The right hand of a boxing toy robot: a closed fist that doesn't move, 30,000 a year.

Origin at the middle of the wrist's flat underside; x toward the body, y back, z up; mm. The wrist plate is 20 wide in y and 1.2 thick. Two 2 x 6 mm thread-forming screws come down through it at x 1.5, y ±3.9. On the outer side a hollow cover for the back of the hand is bonded on at x −1.8. It is 19 wide at the wrist, 25 at the knuckles and 25 high, with 1.5 mm walls.

A blocked punch pushes the knuckles with up to 22 N along y, 24 below the wrist. A 30 g prop hangs on the fingers by a cord up to 1.5 mm thick; it should not fall off when the arm swings.

The blocked punch bends the wrist by 22 x 0.024 = 0.53 N m. The fist's top bears on the wrist plate as far out as y ±7.8, so the far screw works at 11.7 mm and pulls with about 45 N. It reaches 4.8 mm into a 1.6 mm cored hole.

PC-ABS takes knocks and gives the screws a firm thread. The fist is injection moulded, with slides for the wrist, the palm's back and the finger grooves.

The fingers curl round a hollow instead of forming a solid block, which keeps the sections thinner and gives the cord its place. PC-ABS should stay under about 3.5 mm to cool without sink marks. With a hollow some 1 mm smaller toward its floor and the fingers' backs, most of the fingers would be 4 to 4.5 mm thick; a thumb that reached back to y −6.5 would be 4.4 mm, and a solid spigot would make the palm 3.7 mm and leave about 4.5 mm beside the wrist's screws. So the hollow's floor lies at z −21, which leaves 3.3 mm under it and 2.7 to 3 mm in the fingers' backs, of which the grooves spare at least 1.5 mm. The hollow's outer corners have a radius of only 0.5 mm, which keeps the fingers' bends to about 3.5 mm. The thumb's rear face lies at y −7.5, for a thickness of 3.4 mm, and the spigot is a rim 1.5 mm wide round a palm of 2.7 mm. Beside the screws some 4 mm remain, against the palm's back, where the cover hides a sink mark. Between fingertips and palm about 2.7 mm stay open, enough for the cord, but only behind the thumb: from y −10.4 to −7.5 the thumb joins the first finger to the palm. A ready-tied loop therefore can't be slipped over the fingers. The cord must be led through the hollow, out under the thumb, and tied below the fingers; the closed ring of thumb, finger and palm then keeps it on, however the arm swings. With the hand down it lies some 9 mm deeper than that gap; a cord that is only hooked in behind the thumb may slip out with the arm raised, which is to be tested. Three grooves, 1 mm wide and 5.2 mm apart, part four fingers, and a thumb lies across the front.

On the outer side a 1 mm spigot fits inside the cover's walls with 0.1 mm of play and centres it for bonding.

CAD program (build123d, mm):

```python
"""Right fist."""

import math
from build123d import *

WALL = 1.5  # of the cover on the back of the hand
PLAY = 0.1
PILOT = 1.6
FINGERS = [(0.5, -24.3), (-10, -24.3, 1.5), (-12.7, -13.3, 1), (-4.8, -8.6, 1), (-3.2, -11.2, 1), (-9.2, -14.8, 0.5), (-8, -21, 0.5), (0.5, -21)]  # x, z; no section much over 3.5
THUMB = [(0.5, -3.5), (-9.7, -8.3, 1), (-9.5, -12.6, 1), (0.5, -9)]
HAND = [(9.5, -0.1, 2), (12.6, -19, 20), (12.3, -25, 4)]  # y, z
PALM_X = 1.8
KNUCKLE_Y = -7.5  # the thumb's rear face, where the mould parts
FINGER_W = 5.2
WRIST_SCREWS = [(-1.5, 3.9), (-1.5, -3.9)]


def point(a, b, level, axis):
    return Vector(*{"z": (a, b, level), "x": (level, a, b), "y": (a, level, b)}[axis])


def box(a0, a1, b0, b1, r=0):
    return [(a0, b0, r), (a1, b0, r), (a1, b1, r), (a0, b1, r)]


def both(half):
    """The corners of an outline that is symmetric in its first coordinate."""
    return [*half, *((-a, *rest) for a, *rest in reversed(half))]


def bends_of(corners):
    """For each corner: its place, its radius, the ways in and out, and the angle that the outline turns by."""
    spots = [Vector(*c[:2]) for c in corners]
    for k, (spot, corner) in enumerate(zip(spots, corners)):
        into, out = (spot - spots[k - 1]).normalized(), (spots[(k + 1) % len(spots)] - spot).normalized()
        yield spot, corner[2] if len(corner) > 2 else 0, into, out, math.atan2(into.cross(out).Z, into.dot(out))


def inset(corners, by):
    bends = list(bends_of(corners))
    hand = math.copysign(1, sum(b[4] for b in bends))
    moved = []
    for spot, r, into, out, turn in bends:
        spot += Vector(0, 0, hand).cross(into + out) * (by / (1 + into.dot(out)))
        moved.append((spot.X, spot.Y, r and max(r - by * math.copysign(1, turn * hand), 0.2)))
    return moved


def outline(corners, level=0, axis="z"):
    """A sketch through corners (a, b, radius), square to an axis."""
    arcs = []
    for spot, r, into, out, turn in bends_of(corners):
        run, sag = r * math.tan(abs(turn) / 2), r / math.cos(turn / 2) - r
        spots = [spot - into * run, spot + (out - into).normalized() * sag, spot + out * run] if r else [spot]
        arcs.append([point(p.X, p.Y, level, axis) for p in spots])
    edges = []
    for arc, following in zip(arcs, arcs[1:] + arcs[:1]):
        if len(arc) == 3:
            edges.append(Edge.make_three_point_arc(*arc))
        if (following[0] - arc[-1]).length > 1e-6:
            edges.append(Edge.make_line(arc[-1], following[0]))
    return Face(Wire(edges))


def skin(sketches, ruled=False):
    return Solid.make_loft([s.outer_wire() for s in sketches], ruled)


def prism(corners, start, end, draft=0, axis="z"):
    """An outline at start, drawn along an axis to end, where draft has made it smaller."""
    if not draft:
        return Solid.extrude(outline(corners, start, axis), point(0, 0, end - start, axis))
    return skin([outline(corners, start, axis), outline(inset(corners, abs(end - start) * math.tan(math.radians(draft))), end, axis)], ruled=True)


def post(d, start, end, draft=0, axis="z"):
    """The same for a circle; 45 degrees of draft make a lead-in."""
    plane, high = Plane(point(0, 0, start, axis), z_dir=point(0, 0, end - start, axis)), abs(end - start)
    return Solid.make_cone(d / 2, d / 2 - high * math.tan(math.radians(draft)), high, plane) if draft else Solid.make_cylinder(d / 2, high, plane)


def Prism(*sizes, mode=Mode.ADD, **more):
    """Adds a prism to the part being built, or cuts it out."""
    return BasePartObject(prism(*sizes, **more), mode=mode)


def Post(*sizes, mode=Mode.ADD, **more):
    """The same for a post."""
    return BasePartObject(post(*sizes, **more), mode=mode)


CUT = Mode.SUBTRACT
FINGER_GAPS = [k * FINGER_W for k in (-1, 0, 1)]


def finger_gaps():
    """Grooves between the four fingers, round their outside."""
    path = [(-1, -25), (-1, -23.3), (-9.2, -23.1), (-11.5, -13.6), (-11.5, -11), (-15, -11), (-15, -25)]
    return [skin([outline(path, y - 0.5, "y"), outline(path, y + 0.5, "y")], ruled=True) for y in FINGER_GAPS]


def make_left_fist():
    half = 2 * FINGER_W
    with BuildPart() as fist:
        for corners, front, rear in ((FINGERS, -half, half), (box(-0.9, 0.6, -22, -1), -9, 9), (box(-4.6, 0.6, -6.5, -0.6, 0.5), -8, 8)):
            for end in (front, rear):
                Prism(corners, KNUCKLE_Y, end, 0.6, "y")
        Prism(THUMB, KNUCKLE_Y, -half - 0.5, 1, "y")
        Prism(inset(both(HAND), 0.2), 0.3, PALM_X, axis="x")
        Prism(box(-4.3, PALM_X, -7.8, 7.8, 0.5), -1.5, 0)
        Prism(inset(both(HAND), WALL + PLAY), PALM_X, PALM_X + 1, 3, "x")  # spigot inside the cover's walls
        Prism(inset(both(HAND), 2 * WALL + PLAY), PALM_X, PALM_X + 1, -3, "x", mode=CUT)  # leaves a rim of it, so that the palm stays thin
        add(finger_gaps(), mode=CUT)
        Prism(box(-3.2, 0.6, -1.7, 1.7, 0.5), 0, -5, 1, mode=CUT)
        with Locations(*WRIST_SCREWS):
            Post(PILOT, 0, -5.4, mode=CUT)
    return fist.part


result = mirror(make_left_fist(), Plane.YZ)
```
